- Links a snap mechanism to the crossbar that moves three switch blades. It swings about the blades' axis, 20° to each side of upright.
- Datum: that axis, at the middle pole; y runs along it.
- Pivots: two 8 mm pins seat on the part's outer faces at y = ±71.6, with 5 mm ends through it. The frame's sides are at ±75.
- Thrower: a fork with a 9.8 mm slot at y = 61 pushes the part 22 mm to and fro, 32 mm from the axis.
- Crossbar: a flat bar square to the blades, its near face 14.9 mm from the axis. It has 4.5 mm holes at y = ±24, 30.1 mm above the blades' centreline.
- Rubber stops catch the sides 27 mm from the axis.
- A moulded base fills the space below, out to y = ±61.5.
- Fork load: 5.9 N·m / 61 mm = 97 N in a normal snap, 340 N with one contact welded and a 150 N pull on the handle.
- 3,000 a year.

The fork and the blades turn about axes at right angles to each other. A round rod lets the fork slide and tilt on it, so the part is a U of 7.94 mm 42CrMo4 rod, bent hot, hardened and tempered, and zinc plated.

The rod runs 32 mm from the axis and swings evenly about upright. Its height then changes by only 32 × (1 − cos 20°) = 1.9 mm, and it stays in the fork. For the same reason the two M4 threads for the crossbar are drilled 20° off square to the U's plane.

The ends are pressed flat to 3.2 mm and pierced, which gives the pins a seat without welded eyes. The legs stand at y = ±70, outside the base.

In a normal snap the crossbar loads each screw with about 88 N: 88 × 46 / 49 = 83 MPa in the rod, before the threads are taken off. With a welded contact it gives 290 MPa for the middle pole and about 490 MPa for an outer one, both above the 235 MPa at which S235 yields. The M4 holes cut the rod's section modulus from 49 to about 39 mm³ just where it bends most, so an outer pole really gives 490 × 49 / 39 = 620 MPa. That is why the rod is 42CrMo4, hardened and tempered to a yield of at least 900 MPa, 1.45 times this stress. It is bent and flattened hot, and pierced and tapped before it is hardened. After zinc plating it is baked, since hydrogen from the plating bath can crack steel this hard.

The model, in build123d:

```python
"""Bail. A U of hardened 42CrMo4 rod with flattened eyes; it pivots about y."""

from build123d import *

PITCH = 48
THROW = 40
ROD, BAIL_R, BAIL_Y, BAIL_BEND, BAIL_END, BAIL_FLAT = 7.938, 32, 70, 12, 8, 16
CROSSBAR_SCREW = PITCH / 2
BAIL_RIVET_TAIL = (5, 0.4 * ROD)
HANGING = (Align.CENTER, Align.CENTER, Align.MAX)

flat_end = BAIL_FLAT - BAIL_END
round_from = flat_end + 1.2 * ROD
with BuildPart() as bail:
    with BuildLine(Plane.YZ):
        FilletPolyline((-BAIL_Y, round_from), (-BAIL_Y, BAIL_R), (BAIL_Y, BAIL_R), (BAIL_Y, round_from), radius=BAIL_BEND)
    with BuildSketch(Plane((0, -BAIL_Y, round_from))):
        Circle(ROD / 2)
    sweep()
    for y in (-BAIL_Y, BAIL_Y):
        with BuildSketch(Plane((0, y, flat_end))):
            Rectangle(1.96 * ROD, 0.4 * ROD)
        with BuildSketch(Plane((0, y, round_from))):
            Circle(ROD / 2)
        loft()
        with Locations((0, y, flat_end)):
            Box(1.96 * ROD, 0.4 * ROD, BAIL_FLAT, align=HANGING)
    with Locations(Plane.XZ):
        Hole(BAIL_RIVET_TAIL[0] / 2 + 0.05)
    with Locations([Location((0, s * CROSSBAR_SCREW, BAIL_R), (0, 90 + THROW / 2, 0)) for s in (-1, 1)]):
        Hole(2, ROD)  # M4, tapped before hardening

result = bail.part
```
